The brush roller of a floor cleaner is driven by a small DC motor through spur gears. This is the first gear, on the motor's shaft.

- Shaft: 2.3 mm in diameter, knurled.
- It drives an acetal gear with 36 teeth, module 0.5, 20° pressure angle, profile shift −0.3 and 3 mm face width, at a centre distance of 12 mm. The reduction is 3:1.
- Measured from the driven gear's motor-side face, the motor's nose ends at −2.5 mm and the shaft at +7.5 mm. The knurl starts at −0.5 mm.
- 7,800 rpm in service; up to 24 mN m for a moment when the roller jams.
- The gear case is closed and greased once. Quiet running matters in a living room.
- One per machine, 100,000 a year.

A 3:1 reduction from 36 teeth gives 12 teeth of module 0.5. So few would be undercut, so I shift the profile by +0.3. This balances the mating gear's −0.3 and keeps the 12 mm centre distance.

PA6 runs quietly on acetal, and two different plastics wear each other less than a matched pair. In a jam the teeth carry 24 / 3 = 8 N. With a form factor of about 0.3, that is 8 / (3 × 0.5 × 0.3) = 18 MPa, easy for nylon.

The pinion is moulded 4 mm wide, so it covers the mating face with 1 mm to spare for its position on the shaft. Its bore is 2.26 mm, a light press, and the knurl bites in to carry the torque. About 1.4 mm of wall remains between bore and tooth root. A small chamfer at one end leads the shaft in.

CAD program (OpenSCAD, mm):

```openscad
// Roller pinion.

$fn = 96;

TIGHT = 0.04;
PINION = [12, 0.5, 0.3];  // tooth count, module, profile shift
PINION_W = 4;
shaft = 2.3;

eps = 0.01;
deg = 180 / PI;

function polar(r, angle) = r * [cos(angle), sin(angle)];

// Points of the arc from a through b to c.
function arc(a, b, c, steps = 12) =
    let (
        u = b - a,
        v = c - a,
        centre = a + [v.y * (u * u) - u.y * (v * v), u.x * (v * v) - v.x * (u * u)] / (2 * cross(u, v)),
        p = a - centre,
        q = c - centre,
        sweep = atan2(cross(p, q), p * q)
    )
    [for (i = [0 : steps])
        let (t = sweep * i / steps)
        centre + [p.x * cos(t) - p.y * sin(t), p.x * sin(t) + p.y * cos(t)]];

// A hole up from z = 0 with a lead-in chamfer at its mouth.
module bore(d, end, lead = 0.3) {
    rotate_extrude()
        polygon([
            [0, -eps],
            [d / 2 + lead + eps, -eps],
            [d / 2, lead],
            [d / 2, end + eps],
            [0, end + eps]
        ]);
}

// Involute spur teeth of 20 degrees, with a tooth on +x, thinned by 0.08 module for backlash.
module teeth(gear) {
    count = gear[0];
    module_size = gear[1];
    shift = gear[2];
    pressure = 20;
    pitch = count * module_size / 2;
    base = pitch * cos(pressure);
    tip = pitch + module_size * (0.92 + shift);
    root = pitch - module_size * (1.25 - shift);
    middle = (base + tip) / 2;

    // Half the angle that a tooth takes up at radius r.
    function half(r) =
        let (roll = acos(min(base / r, 1)))
        (90 + deg * (2 * shift * tan(pressure) - 0.08)) / count
            + deg * tan(pressure) - pressure - deg * tan(roll) + roll;

    function flank(at, s, radii) =
        arc(polar(radii[0], at + s * half(radii[0])),
            polar(radii[1], at + s * half(radii[1])),
            polar(radii[2], at + s * half(radii[2])));

    polygon([
        for (k = [0 : count - 1])
            let (at = 360 * k / count)
            each concat(
                [polar(root, at - half(root))],
                flank(at, -1, [base, middle, tip]),
                flank(at, 1, [tip, middle, base]),
                [polar(root, at + half(root))]
            )
    ]);
}

difference() {
    linear_extrude(PINION_W)
        teeth(PINION);
    bore(shaft - TIGHT, PINION_W, 0.2);
}
```
